A load bank of at most 500 kg is lifted by four M16 eye bolts in its roof. This part passes the pull of one eye into the cabinet's frame.

Take the eye's axis as datum.
- Two top rails, 30 x 30 x 2 mm steel tube, meet at a right angle. Their inner faces are 68.5 mm and 48.5 mm from the axis.
- The 1.5 mm roof sheet lies on the rails and on this part.
- The M16 bolt comes through from above into a weld nut underneath, DIN 929, 24 mm across flats. The nut's centring collar is 18.8 mm across and points up into this part.
- An uneven sling may leave the whole mass on two eyes: 2.5 kN upward on each.
- The same part should serve all four corners, which are mirror images of each other.
- It is closed in under the roof, outdoors. 800 are needed a year.

Two rails are within reach of the eye, so the plate fills the corner between them and is welded to both. It is 130 x 100 mm, laser cut from S235, and coated with the cabinet.

Thickness follows from the pull. Counting only the nearer rail, the moment is 2,500 x 48.5 = 121,000 N mm. The straight part of that edge is 114 mm long, so 6 mm plate sees 121,000 / (114 x 6² / 6) = 177 MPa, below the 235 MPa yield. A 5 mm plate would see 255 MPa. The second welded edge is a reserve.

The plate runs 61.5 and 51.5 mm past the axis on its free sides, which leaves ample land for the nut. The 19 mm hole is plain and the plate is flat, so turning it over gives the opposite hand. One part therefore fits all four corners. The corners have a radius of 8 mm.

The weld nut's collar sets the size of the hole. A 17 mm clearance hole for the bolt would be 1.8 mm too small for the collar, and the nut would stand off the plate. At 19 mm the collar enters with 0.2 mm to spare and centres the nut, which seats flat.

CAD program (OpenSCAD, mm):

```openscad
// Eye plate. Fills the corner between two top rails.

$fn = 96;

SKIN = 1.5;
COLLAR_HOLE = 19;  // admits the weld nut's collar, 18.8 across
LENGTH = 1200;
WIDTH = 1300;
PAD = 6;
TUBE = 30;
INSIDE_L = LENGTH - 2 * SKIN;
INSIDE_W = WIDTH - 2 * SKIN;
POST_X = (INSIDE_L - TUBE) / 2;
POST_Y = (INSIDE_W - TUBE) / 2;
EYE_X = 500;
EYE_Y = 570;
EYE_PLATE_L = 130;
EYE_PLATE_W = 100;
CORNER_R = 8;

module rounded_rectangle(l, w, r) {
    translate([r, r])
        offset(r = r)
            square([l - 2 * r, w - 2 * r]);
}

linear_extrude(height = PAD, center = true)
    difference() {
        translate([POST_X - TUBE / 2 - EYE_X - EYE_PLATE_L,
                   POST_Y - TUBE / 2 - EYE_Y - EYE_PLATE_W])
            rounded_rectangle(EYE_PLATE_L, EYE_PLATE_W, CORNER_R);
        circle(d = COLLAR_HOLE);
    }
```
